Each of the two front doors of a laboratory cabinet turns on a lower pivot, and this is its fixed half. It stands in a 6 mm hole in the plinth's top, which is 2 mm stainless 304 sheet. The door carries a mild steel bush of 6.2 mm bore, 13 mm outside and 20 mm long, whose lower end must run 3 mm above the plinth on an acetal washer 1 mm thick, 13 mm across and 6.4 mm in the bore. The heavier door weighs about 4.5 kg, with its centre of gravity 220 mm from the axis and its upper pivot 765 mm higher, and swings through 117 degrees. In assembly the door is lowered onto the pivot before the upper one is fitted. Solvent may drip here; 800 are needed a year.

Strength hardly matters here. The door pushes sideways with 45 N x 220 / 765 = 13 N, and at the tip, 18 mm above the collar, that gives 13 x 18 / 21 mm³ = 11 MPa in a 6 mm pin. Wear against the steel bush matters more, and so does welding to the stainless plinth. 17-4PH suits both: it welds to 304 and is clearly harder.

The part is round throughout, so it is turned from bar. A 5.9 mm spigot, 2 mm long, centres it in the plinth's hole for welding and ends flush with the sheet's underside. The collar is 13 mm across, like the washer and bush above it, and 2 mm thick. With the 1 mm washer it sets the door at the required 3 mm.

The pin ends 20 mm above the plinth, so 17 mm of it stands in the bush and steadies the door until the upper pivot is on. A 1 mm chamfer leads the bush on.

The model, in FreeCAD:

```python
"""Pivot pin."""

import FreeCAD as App
import Part
from FreeCAD import Vector

THICK = 2
PIVOT_COLLAR = 2

foot = Part.makeCylinder(2.95, THICK, Vector(0, 0, -THICK))
collar = Part.makeCylinder(6.5, PIVOT_COLLAR)
pin = Part.makeCylinder(3, 19 - PIVOT_COLLAR, Vector(0, 0, PIVOT_COLLAR))
tip = Part.makeCone(3, 2, 1, Vector(0, 0, 19))

result = foot.multiFuse([collar, pin, tip]).removeSplitter()
Part.show(result)
```
